In the gearbox of a robot vacuum's brush roller, one gear has to bridge the gap between a 12-tooth pinion (profile shift +0.3) and the roller's 32-tooth gear (shift −0.3), both acetal, module 0.7 and 20 degrees. It turns on a fixed 2 mm steel pin, 14.21 mm from the pinion's axis and 20.79 mm from the roller's; measured from the case's mounting face, it has from 6.7 to 10.3 mm along the pin, where the pinion's teeth end at 9.9 and the roller gear's run from 6.5 to 9.7. The roller turns at 1,350 rpm with at most 0.13 N m, the box is greased for life, and 500,000 are needed a year.

The centres settle the teeth. To the roller gear, 20.79/0.7 = 29.7 = (z + 32)/2 − 0.3, so z = 28 without shift, and 14.21 to the pinion agrees.

The peak tooth force is 0.13/0.0112 = 11.6 N. The gear is 3.2 wide and, wherever it floats, shares at least 2.6 with the roller gear. With a form factor of about 3 the tooth root sees 19 N/mm², low for acetal. It can be moulded complete, with no cutting, and its low friction suits a bore that runs straight on steel.

The bore is 2.2, which leaves 0.2 for grease on the pin. The width leaves 0.4 of end play in the 3.6 available. I keep the gear a plain disc without hub or web; at this width it's thin enough to mould evenly, and it can go in either way round.

The model, in CadQuery:

```python
"""Idler gear. z = 0 is the gear's own end face, which lies 6.9 from the case's mounting face when the end play is shared equally."""

import math
import cadquery as cq


def polar(r, angle):
    return (r * math.cos(math.radians(angle)), r * math.sin(math.radians(angle)))


MODULE = 0.7
BACKLASH = 0.07
FACE = 3.2
GEAR_PIN = 2
IDLER = (28, 0)


def tip_radius(gear):
    return MODULE * (gear[0] / 2 + 1 + gear[1])


def teeth(gear):
    """The outline of an involute spur gear with a tooth on +x."""
    count, shift = gear
    pitch, pressure = MODULE * count / 2, math.radians(20)
    base, tip, root = pitch * math.cos(pressure), tip_radius(gear), pitch - MODULE * (1.25 - shift)
    involute = lambda a: math.tan(a) - a
    thick = MODULE * (math.pi / 2 + 2 * shift * math.tan(pressure)) - BACKLASH
    half = lambda r: math.degrees(thick / (2 * pitch) + involute(pressure) - involute(math.acos(min(base / r, 1))))
    middle = (2 * base + tip) / 3
    step = 360 / count

    outline = cq.Workplane("XY").moveTo(*polar(root, -half(base)))
    for i in range(count):
        a = i * step
        outline = (
            outline
            .lineTo(*polar(base, a - half(base)))
            .threePointArc(polar(middle, a - half(middle)), polar(tip, a - half(tip)))
            .lineTo(*polar(tip, a + half(tip)))
            .threePointArc(polar(middle, a + half(middle)), polar(base, a + half(base)))
            .lineTo(*polar(root, a + half(base)))
            .threePointArc(polar(root, a + step / 2), polar(root, a + step - half(base)))
        )
    return outline.close()


result = (
    teeth(IDLER)
    .extrude(FACE)
    .faces(">Z")
    .workplane(origin=(0, 0, FACE))
    .hole(GEAR_PIN + 0.2)
)
```
